- Joins a thin, curved plastic door leaf to its upright hinge tube on a delivery robot. This is the lower of the leaf's two arms.
- Datum: the robot's middle, x forward, y to the left.
- Tube: 12 mm outside diameter, axis at x 150, y 162, with a 4 mm cross hole along x at the arm's mid height.
- Leaf inside at this height: a superellipse of exponent 4, half-length 249 mm and half-width 217 mm, centre x -5. Toward the top it draws in, by 0.3 mm at the side and 0.6 mm at the front over 8 mm of height. The leaf covers y 2 outward and x 89 forward. It is bonded on.
- A spring pin, 4 x 24 mm, must lock arm and tube together.
- Movement: 90° outward at 45°/s. The gearmotor gives up to 2 N m.
- The right-hand door should use the same piece turned over.
- 200 a year.

The arm has to carry torque from a slim tube into a large, soft shell, so it needs a positive lock at one end and a long bond at the other.

It is a flat plate of aluminium 6061-T6, laser-cut and drilled. Being flat and symmetrical about its mid plane, it also fits the right-hand door when turned over.

The 8 mm thickness comes from the pin: a 4 mm hole drilled in from the edge leaves 2 mm above and below. That hole is 26 mm deep. It starts 14 mm behind the tube's axis, crosses the tube and ends 6 mm beyond its far wall. At 2 N m the pin sees 2,000 / 12 = 167 N at each side of the tube.

The tube passes through a 12.1 mm hole. From there the arm widens forward and inward to y 70. Its outer edge follows the leaf's inside, which gives a bond almost 200 mm long. The edge is cut square but the leaf leans in toward the top, so the gap for the glue is 0.05 mm at the arm's upper face and opens to about 0.35 mm at the side and 0.7 mm at the front at its lower face. The glue must be one that fills 0.7 mm, such as a two-part methacrylate.

The model, in CadQuery:

```python
"""Leaf arm C."""

import math
import cadquery as cq

TUBE_D = 12
COVER = 3
BODY_ROWS = [(0, -268, 268, 227), (100, -268, 268, 227), (200, -268, 268, 227), (300, -267, 265, 227), (430, -264, 259, 225), (570, -259, 251, 222),
             (740, -251, 237, 215), (850, -242, 224, 208), (915, -235, 206, 200), (970, -226, 176, 191), (1100, -200, 90, 171)]  # z, rear, front, half width
DECK_Z = (252, 584)
LEAF_AXIS = (150, 162)
LEAF_ARM_Z = (40, 243)
LEAF_ARM_T = 8

TURNS = [k * math.pi / 24 for k in range(48)]


def row_at(rows, z):
    """The sizes at a height, on a smooth curve through the rows."""
    k = max(0, min(len(rows) - 2, sum(r[0] <= z for r in rows) - 1))
    p, a, b, q = rows[max(k - 1, 0)], rows[k], rows[k + 1], rows[min(k + 2, len(rows) - 1)]
    h = b[0] - a[0]
    t = (z - a[0]) / h
    return [(1 + 2 * t) * (1 - t) ** 2 * a[i] + t * (1 - t) ** 2 * h * (b[i] - p[i]) / (b[0] - p[0])
            + t * t * (3 - 2 * t) * b[i] + t * t * (t - 1) * h * (q[i] - a[i]) / (q[0] - a[0]) for i in range(1, len(a))]


def squircle(turn, rear, front, half, z):
    c, s = math.cos(turn), math.sin(turn)
    r = (c ** 4 + s ** 4) ** -0.25
    return cq.Vector((rear + front) / 2 + (front - rear) / 2 * r * c, half * r * s, z)


def body_skin(turn, z):
    return squircle(turn, *row_at(BODY_ROWS, z), z)


def normal(skin, turn, z):
    return (skin(turn + 0.001, z) - skin(turn - 0.001, z)).cross(skin(turn, z + 0.5) - skin(turn, z - 0.5)).normalized()


def under(skin, turn, z, wall):
    """The point at height z that lies a wall's thickness under the skin."""
    above = z
    for _ in range(3):
        above = z + normal(skin, turn, above).z * wall
    p = skin(turn, above) - normal(skin, turn, above) * wall
    return (p.x, p.y)


def plan(z, wall):
    """The body's section as a sketch."""
    points = [under(body_skin, t, z, wall) for t in TURNS]
    return cq.Workplane("XY").spline(points, periodic=True, parameters=list(range(len(points) + 1)), makeWire=True)


CROSS_PIN_DEPTH = 26
tier = 1
level = 0

x, y = LEAF_AXIS
body = plan(DECK_Z[tier] + LEAF_ARM_Z[level] + LEAF_ARM_T / 2, COVER + 0.05).extrude(LEAF_ARM_T, both=True)

# Blind hole with the drill's point
r = 4 / 2
cross_pin = (
    cq.Workplane("XY", origin=(x - 14, y, 0))
    .polyline([(0, 0), (0, r), (CROSS_PIN_DEPTH, r), (CROSS_PIN_DEPTH + 0.6 * r, 0)])
    .close()
    .revolve(360, (0, 0), (1, 0))
)

result = (
    cq.Workplane("XY")
    .polyline([(x - 14, y - 14), (x + 16, y - 14), (205, 70), (300, 70), (300, 240), (x - 14, 240)])
    .close()
    .extrude(LEAF_ARM_T / 2, both=True)
    .edges("|Z").edges(cq.selectors.NearestToPointSelector((x - 14, y - 14, 0))).fillet(4)
    .edges("|Z").edges(cq.selectors.NearestToPointSelector((x + 16, y - 14, 0))).fillet(10)
    .intersect(body)
    .faces(">Z").workplane(origin=(x, y, 0)).hole(TUBE_D + 0.1)
    .cut(cross_pin)
)
```
